A lid is wanted for the belt chamber of a laboratory pump. It keeps fingers and splashes away from a running pulley and comes off when the belt is changed.

The chamber opens into a recess in the end of a black anodised aluminium block. The recess is 56 mm wide, 30 mm high and 3 mm deep, with 4.5 mm corner radii. Its floor has two M3 threads, 6.5 mm deep, at ±21 mm and 3.5 mm above the recess's centre. This end is also the end of the pump, which may stand against a neighbour, so nothing may project. The lid carries no load and is wiped with 70% ethanol. Make 1,000 a year.

Flush with the end means 3 mm thick, so I cut the lid from 3 mm aluminium sheet by laser. Anodised like the block, it matches it and stands the wiping.

The blank is 55.7 × 29.7 mm. That leaves 0.15 mm all round, enough for the cut edge and the coating, and the lid still drops in by hand. It keeps the recess's 4.5 mm corner radius.

The screw heads may not project either, so the two 3.4 mm holes are countersunk to 6.8 mm at 90°. An M3 countersunk head is under 2 mm deep, so 3 mm sheet still has metal beneath it. An 8 mm screw then reaches 5 mm into the thread.

CAD program (CadQuery, mm):

```python
"""End cap."""

import cadquery as cq

M3_CLEAR = 3.4
CHAMBER_R = 4.5
CAP = (56, 30)
CAP_Z = 16.5
CAP_T = 3
CAP_PLAY = 0.3
CAP_SCREWS, CAP_SINK = [(x, 20) for x in (-21, 21)], 6.8  # ISO 10642 M3
CAP_BLANK = [size - CAP_PLAY for size in CAP]

cap = (
    cq.Workplane("XY")
    .rect(*CAP_BLANK)
    .extrude(CAP_T)
    .edges("|Z")
    .fillet(CHAMBER_R)
)
cap = (
    cap.copyWorkplane(cq.Workplane("XY", origin=(0, 0, CAP_T)))
    .pushPoints([(x, z - CAP_Z) for x, z in CAP_SCREWS])
    .cskHole(M3_CLEAR, CAP_SINK, 90)
)

result = cap
```
